- Place: round the 10 mm hinge pin of a stool's back, between two channel walls whose inner faces are 50 mm apart.
- Job: carry two torsion springs side by side, keep them apart and keep their coils off the steel pin.
- Datum: the middle between the walls.
- Springs: 3.5 mm wire, 16.5 mm inside and 23.5 mm outside at their tightest. One fills 1.75 to 24 mm on the right, the other the same on the left.
- Motion: the springs twist through 16 degrees as the back leans. There is no load but their own sideways push.
- It should run quietly and without grease.
- 20,000 a year.

Steel coils on a steel pin would scrape and click, so the sleeve is moulded in PA6, which runs dry.

It is 49 mm long, which leaves 1 mm between the walls. The bore is 10.3 mm at the middle and opens to 10.8 mm at the ends. The outside falls from 15 mm to 14.4 mm, so the tightest coil still has 0.75 mm all round and never grips it.

A collar at the middle, 3 mm thick and 22 mm across, keeps the springs apart. It reaches over most of the wire's height, so a coil can't climb it.

Both halves taper away from the collar. The mould parts there and draws to each side, with a core pin from either end, and needs no slides. The part is also the same both ways round, so it can't be fitted wrongly.

CAD program (CadQuery, mm):

```python
"""Spring arbor. Sleeves the pivot pin and keeps the two return springs apart."""

import cadquery as cq

PLATE = 3
HALF_W = 28

ARBOR_L, ARBOR_COLLAR = 2 * (HALF_W - PLATE) - 1, 11

half = [(5.15, 0), (5.4, ARBOR_L / 2), (7.2, ARBOR_L / 2), (7.5, 1.5), (ARBOR_COLLAR - 0.1, 1.5), (ARBOR_COLLAR, 0)]

result = (
    cq.Workplane("XZ")
    .polyline(half + [(r, -z) for r, z in half[-2:0:-1]])
    .close()
    .revolve(360, (0, 0), (0, 1))
)
```
